- Job: seal two battery leads where they leave the floor of a drone's electronics body, and keep them off the hole's edge.
- The floor is plastic, 2.5 mm thick, with a 28 mm round hole. The hole has to be that large because the battery plug passes through it.
- Two 8 AWG silicone leads, each about 6 mm across, pass square to the floor with their centres 11 mm apart.
- The leads are soldered at both ends on the bench, to a circuit board that goes inside the body and to the battery plug, with this part already on them. The plug and this part go out through the hole from inside. The part is then pushed back into the hole from outside.
- Rain, dust and steady vibration. The leads may be tugged when batteries are changed.
- 600 a year.

It has to stretch into a hole and then seal on two surfaces, so it is moulded rubber. EPDM stands up to weather.

The groove is 1.8 mm wide for a 2.5 mm floor, so both flanges pinch the plastic. Its neck is 28.4 mm in the 28 mm hole. The outer flange, 34 mm across, stops the push. The inner one is only 31 to 32 mm and tapers, so that it folds through the hole.

Each lead has a 5.5 mm bore of its own, smaller than the lead, which grips and seals it. One shared opening would leave gaps beside two round leads. At 11 mm pitch, 5.5 mm of rubber remains between the bores and nearly 6 mm outside them.

An unslit grommet would have to follow the plug out on its leads, and it couldn't be relied on to do so: the flange that stops the push is 6 mm wider than the hole. So a knife slit runs from each bore to the nearer edge, through the whole thickness. The grommet goes round the leads outside, once the plug is through, so it need not be on them when they are soldered. A bead of sealant fills each slit, and the hole squeezes it shut.

The part in build123d (millimetres):

```python
"""Lead grommet. Its flanges pinch the body's floor, TUB_WALL thick, and each lead has a tight hole of its own.
Slit, to go round the soldered leads outside the body, with a bead of sealant in each slit.
The floor's outer face is z = 0, and +Z points out of the body, which is down on the drone."""

from build123d import *

TUB_WALL = 2.5
LEAD_PITCH = 11
GROMMET_D = 28
GROMMET_BORE = 5.5
GROMMET_SLIT = 0.2  # a knife cut, drawn open
LOW = (Align.CENTER, Align.CENTER, Align.MIN)
CUT = Mode.SUBTRACT


def outline(points, plane=Plane.XY, radius=0):
    with BuildSketch(plane) as sketch:
        Polygon(*points, align=None)
        if radius:
            fillet(sketch.vertices(), radius)
    return sketch.sketch


def turned(points, axis=Axis.Z, mode=Mode.ADD):
    """Revolves a profile of (diameter, station) about X or Z."""
    flat = [(d / 2, s) if axis.direction.Z else (s, d / 2) for d, s in points]
    revolve(outline(flat, Plane.XZ), axis, mode=mode)


def drilled(at, along, d, depth):
    with Locations(Plane(at, z_dir=along)):
        Cylinder(d / 2, depth, align=LOW, mode=CUT)


flange = GROMMET_D + 6
neck = GROMMET_D + 0.4
lip = 2
play = -0.35
bore = GROMMET_BORE
centres = [-LEAD_PITCH / 2, LEAD_PITCH / 2]

with BuildPart() as part:
    turned([(0, -TUB_WALL - 2), (flange - 3, -TUB_WALL - 2), (flange - 2, -TUB_WALL - play), (neck, -TUB_WALL - play), (neck, play), (flange, play),
            (flange, lip), (0, lip)])
    fillet(part.edges().filter_by(GeomType.CIRCLE).sort_by(Axis.Z)[-1], lip / 2)
    for x in centres:
        drilled((x, 0, lip), (0, 0, -1), bore, lip + TUB_WALL + 2)
    with PolarLocations(LEAD_PITCH / 2, 2):  # from each bore to the nearer edge
        Box(flange / 2, GROMMET_SLIT, flange, align=(Align.MIN, Align.CENTER, Align.CENTER), mode=CUT)

result = part.part
```
